Some users of a robot arm run a tool hose up the outside of its column. It needs a guard there, fitted to every robot whether or not a hose is.

- Column: aluminium tube 190 mm outside, 384 mm high between a base flange 256 across and a head disc 196 across.
- Hose up to 30 mm in diameter, leaving upward past the head disc.
- Two flange screws stand beside the guard, 43 mm either side of its middle, with heads 22 mm across.
- Must take a kick or a bump from a trolley.
- No sharp edges toward the hose.

The column itself can be the fourth wall, so the guard is a plain channel of 2 mm 5052 aluminium, cut flat and folded twice. Its two long edges are welded to the tube.

It is 50 mm wide outside, which leaves 7 mm to each screw head. At 44 mm deep, it leaves 36 mm in front of the head disc, so a 30 mm hose can climb straight out of the top. The bends have a 2 mm inside radius. It runs the full 384 mm, and its side walls stand on the flange for most of their depth and are welded to it, so a kick at the bottom doesn't bend a free end.

Each side wall has a 16 x 38 mm slot near the top. The hose goes in at the foot. With a full front wall only 6 mm would be open there, between the flange's rim and the wall, and a finished robot is no place to cut it open. So the lowest 80 mm of the front wall is cut out of the flat blank, which lets a 30 mm hose turn up from the flange on a radius of 100 mm. The opening takes in the bends and 6 mm of each side wall, so that its corners lie clear of the folds; the side walls still reach down to the flange.

Left square, the sheet's cut edges would be sharp toward the hose at the top, where it leaves, round the slots and round the opening. They are rounded to a 1 mm radius on both faces before the sheet is folded. The hose also comes in over the flange's rim, so the flange's designer is asked to round the rim's upper edge to 1 mm.

The model, in FreeCAD:

```python
"""Pedestal duct. Guards an outside tool hose where it climbs the pedestal, which is the column.

Drawn with its welded edges on x = 0, 92.2 mm from the column's axis; x points away from the column, and z up from the top of the base flange.
"""

import FreeCAD as App
import Part
from FreeCAD import Vector


def both(v, about=0):
    return (about - v, about + v)


PEDESTAL_H = 384
DUCT = (50, 44, 2)
DUCT_SLOT, DUCT_SLOT_AT = (16, 38), (22, 332)
DUCT_MOUTH = (34, 80)  # the hose's way in at the foot: it starts at this depth, clear of the bends, and is this high
DUCT_EDGE_R = 0.99  # 1 mm on both faces of the sheet, less the sliver of flat that the solid needs between them

w, depth, t = DUCT


def bent(x, y, r):
    """A full-height block from x = 0 to x and y wide, its two upright edges away from the column rounded."""
    block = Part.makeBox(x, y, PEDESTAL_H, Vector(0, -y / 2, 0))
    return block.makeFillet(r, [e for e in block.Edges if e.BoundBox.ZLength > 1 and e.CenterOfMass.x > x - 1])


def oblong(u, v, r):
    """A block right across the duct, from u[0] to u[1] in x and v[0] to v[1] in z, its corners rounded."""
    block = Part.makeBox(u[1] - u[0], 2 * w, v[1] - v[0], Vector(u[0], -w, v[0]))
    return block.makeFillet(r, [e for e in block.Edges if e.BoundBox.YLength > w])


duct = bent(depth, w, 2 * t).cut(bent(depth - t, w - 2 * t, t))
duct = duct.cut(oblong(both(DUCT_SLOT[0] / 2, DUCT_SLOT_AT[0]), both(DUCT_SLOT[1] / 2, DUCT_SLOT_AT[1]), 3))
duct = duct.cut(oblong((DUCT_MOUTH[0], 2 * depth), (-20, DUCT_MOUTH[1]), 3))
duct = duct.removeSplitter()
# Only the cut edges are rounded: those across the sheet's thickness are shorter, the bends' and the welded ones longer or on the flange
duct = duct.makeFillet(DUCT_EDGE_R, [e for e in duct.Edges if 1.2 * t < e.Length < 100 and e.CenterOfMass.z > 1])

result = duct
Part.show(result)
```
